Two sealed angular contact bearings, 8 x 22 x 7 mm each, carry the screw of an electric cylinder and must be held down in their cap by their outer rings. Measured from the upper bearing's top face, the cap has a 23 mm bore up to 2 mm and an M24 x 1 thread from there to its end at 8 mm. The bearing's inner ring is 12.5 mm across. On it stands the screw's collar, 11.5 mm in diameter and 3 mm high, with the 10 mm screw above; all of these turn at up to 3,000 rpm. A ball nut 21 mm in diameter can come down to the cap's end, so nothing may stand above it. When the cylinder is driven against its lower stop, the part takes up to 400 N of axial thrust besides the clamping force. It sits in a closed, greased space, and 2,000 are needed a year.

Only the outer ring may be touched, so this is a threaded ring with a narrow pressing face. The face runs from 18 to 21 mm in diameter. Inside it a recess 1.5 mm deep keeps the steel off the bearing's seal, and the 13 mm bore passes the 11.5 mm collar with 0.75 mm all round.

The nose is 2.5 mm long and slips through the plain bore below the thread. Above it about 4 mm of full M24 x 1 thread engages. At 400 N the thread carries less than 2 MPa, so length is no concern. The ring is screwed in with thread lock, or the reversing thrust could work it loose and up into the nut's way. The ring is 8 mm high and ends flush with the cap.

A hexagon or a flange would stand in the nut's way. Two 2.5 mm holes, 3 mm deep on an 18.5 mm circle, take a pin spanner instead.

I turn it from free-cutting steel, with thread and pressing face in one chucking, so that the face bears squarely on the bearing.

CAD program (CadQuery, mm):

```python
"""Bearing retainer. Screws into the drive cap and presses on the upper thrust bearing's outer ring."""

import cadquery as cq

EDGE = 0.3
THRUST = (8, 22, 7)  # two sealed 708 angular contact bearings, back to back: bore, outside, width
THRUST_SHOULDER_D = 18
RETAINER_THREAD, RETAINER_BORE, RETAINER_L, RETAINER_NOSE, RETAINER_PINS = 24, 13, 8, 2.5, (2.5, 18.5, 3)

nose, (pin_d, pin_circle, pin_depth) = THRUST[1] - 0.4, RETAINER_PINS

thread = (
    cq.Workplane("XY", origin=(0, 0, RETAINER_NOSE))
    .circle(RETAINER_THREAD / 2)
    .extrude(RETAINER_L - RETAINER_NOSE)
    .edges("%CIRCLE")
    .chamfer(0.7)
)

retainer = (
    cq.Workplane("XY")
    .circle(nose / 2)
    .extrude(RETAINER_NOSE)
    .faces("<Z")
    .edges()
    .chamfer(EDGE)
    .union(thread)
    .faces("<Z")
    .workplane(origin=(0, 0, 0))
    .cboreHole(RETAINER_BORE, THRUST_SHOULDER_D, 1.5)
    .faces(">Z")
    .edges(cq.selectors.RadiusNthSelector(0))
    .chamfer(EDGE)
    .faces(">Z")
    .workplane(origin=(0, 0, RETAINER_L))
    .polarArray(pin_circle / 2, 0, 360, 2)
    .hole(pin_d, pin_depth)
)

result = retainer
```
